The small motor of a mower's wheel drive needs a closed rear end that also carries the rotor's rear bearing. Zero is the outer face; plus is into the motor.

- Steel can: 34 mm inside, 36 mm outside. Its rim ends at -0.8 mm and has four tongues, 14 mm wide, 90° apart; between them it is cut back to 1.5 mm. The tongues can be deformed.
- Bearing 3 x 10 x 4 mm, from 2 to 6 mm, held with retaining compound. Behind it a wave washer, 9.8 mm across, needs 0.7 mm.
- A cable grommet, in line with one tongue, is 11.6 mm wide from a radius of 10.6 mm outward. Behind the cap, from 1.5 to 5.2 mm, it starts at 8.6 mm and is 15.6 mm wide as far as 10.6 mm; from there outward it stays 11.6 mm wide.
- Solder pins at a radius of 14.8 mm reach back to 6.3 mm, and a circuit board to 7.3 mm.
- The washer's preload is 4 N.
- Yearly need: 120,000.

The cap must line up a bearing with the can's bore, stop at a set depth and make way for the grommet. Zinc die casting gives all of that in one shot; only the bearing seat is bored afterwards.

A spigot of 33.96 mm centres the cap in the can, and a skirt 4 mm high leads it in while staying below the solder pins. Only 2.8 mm of that has the full diameter, and with 0.04 mm of play it could still tilt by about 0.9°. Four tabs set the cap square: 1.5 mm thick, they drop into the cut-backs of the rim and stop there. The tongues then stand 0.8 mm proud, enough to stake three of them over the cap. The fourth is where the cable leaves.

The central boss is 6 mm high. Its seat is bored to 10.03 mm, which leaves a film of retaining compound round the bearing. The seat's floor is at 1.3 mm, so the wave washer has its 0.7 mm.

For the grommet, the plate has an 11.6 mm slot, and the skirt is cut away 16 mm wide, which clears the flange by 2.2 mm a side.

CAD program (FreeCAD, mm):

```python
"""Rear cap."""

import math

import FreeCAD as App
import Part
from FreeCAD import Vector

BODY_D = 36
LEAD_IN = 0.3
CORE_DRAFT = 2.5
CAST_CORNER_R = 0.35
CAN_T = 1
CAN_BORE = BODY_D - 2 * CAN_T
RIM_TONGUE_W = 14
CAP_T, CAP_SKIRT_H, CAP_BOSS_D, CAP_BOSS_H = 1.5, 4, 13.5, 6
GROMMET_W = 11.6
GROMMET_INNER_R = 10.6
GROMMET_LIP = 2  # the flange inside can and cap; it ends short of the two terminal pins beside it, which are soldered from behind
BOND_PLAY = 0.03  # in seats that take retaining compound
WAVE_GAP = 0.7
CAP_RELIEF_D = 8
BEARING_623 = (3, 5.2, 5.8, 10, 4)
MOTOR_SEAT_D, MOTOR_BEARING_W = BEARING_623[3:]
CAP_SEAT_D = MOTOR_SEAT_D + BOND_PLAY


def half_section(points):
    """A closed (radius, z) outline, to be revolved about Z."""
    corners = [Vector(r, 0, z) for r, z in points]
    return Part.Face(Part.makePolygon(corners + corners[:1]))


def rim_notches(height, play=0):
    """The four quarters between the tongues of the can's rim, which take the rear cap's tabs."""
    start = RIM_TONGUE_W / 2 + play
    quarter = Part.makeBox(BODY_D / 2, BODY_D / 2, height, Vector(start, start, 0))
    return Part.makeCompound([quarter.rotated(Vector(0, 0, 0), Vector(0, 0, 1), 90 * i) for i in range(4)])


def rectangle(x, y_min, y_max, z):
    """A rectangular wire from -x to x, at height z."""
    return Part.makePolygon([Vector(-x, y_min, z), Vector(x, y_min, z), Vector(x, y_max, z), Vector(-x, y_max, z), Vector(-x, y_min, z)])


def cap_casting():
    """The rear cap as cast. z = 0 is its outer face."""
    spigot_r, seat_r, floor_z = CAN_BORE / 2 - 0.02, CAP_SEAT_D / 2, CAP_BOSS_H - MOTOR_BEARING_W - WAVE_GAP
    section = half_section([(0, 0), (spigot_r, 0), (spigot_r, CAP_SKIRT_H - 1.2), (spigot_r - LEAD_IN, CAP_SKIRT_H), (spigot_r - 1.3, CAP_SKIRT_H), (spigot_r - 1.5, CAP_T),
                            (CAP_BOSS_D / 2 + 0.2, CAP_T), (CAP_BOSS_D / 2, CAP_BOSS_H), (seat_r - 0.3, CAP_BOSS_H), (seat_r - 0.5, floor_z + 0.3), (CAP_RELIEF_D / 2, floor_z + 0.3),
                            (CAP_RELIEF_D / 2 - 0.5, floor_z - 0.2), (0, floor_z - 0.2)])
    cap = section.revolve(Vector(0, 0, 0), Vector(0, 0, 1), 360)
    cap = cap.makeFillet(CAST_CORNER_R, [e for e in cap.Edges if isinstance(e.Curve, Part.Circle) and abs(e.CenterOfMass.z - CAP_T) < 0.01])

    tabs = rim_notches(CAP_T, 0.1).common(Part.makeCylinder(BODY_D / 2 - 0.1, CAP_T))
    cap = cap.multiFuse(tabs.Solids).removeSplitter()

    cap = cap.cut(Part.makeBox(GROMMET_W, 10, CAP_T, Vector(-GROMMET_W / 2, GROMMET_INNER_R, 0)))

    lip_x = (GROMMET_W + 2 * GROMMET_LIP + 0.4) / 2
    y_min, y_max = CAN_BORE / 2 - 5, CAN_BORE / 2 + 5
    draft = CAP_SKIRT_H * math.tan(math.radians(CORE_DRAFT))
    lip_room = Part.makeLoft([rectangle(lip_x, y_min, y_max, CAP_T),
                              rectangle(lip_x + draft, y_min - draft, y_max + draft, CAP_T + CAP_SKIRT_H)], True, True)
    return cap.cut(lip_room).removeSplitter()


seat_r = CAP_SEAT_D / 2
seat_depth = MOTOR_BEARING_W + WAVE_GAP
cap = cap_casting()
cap = cap.cut(Part.makeCylinder(seat_r, seat_depth, Vector(0, 0, CAP_BOSS_H - seat_depth)))
cap = cap.cut(Part.makeCone(seat_r, seat_r + LEAD_IN, LEAD_IN, Vector(0, 0, CAP_BOSS_H - LEAD_IN)))

result = cap.removeSplitter()
Part.show(result)
```
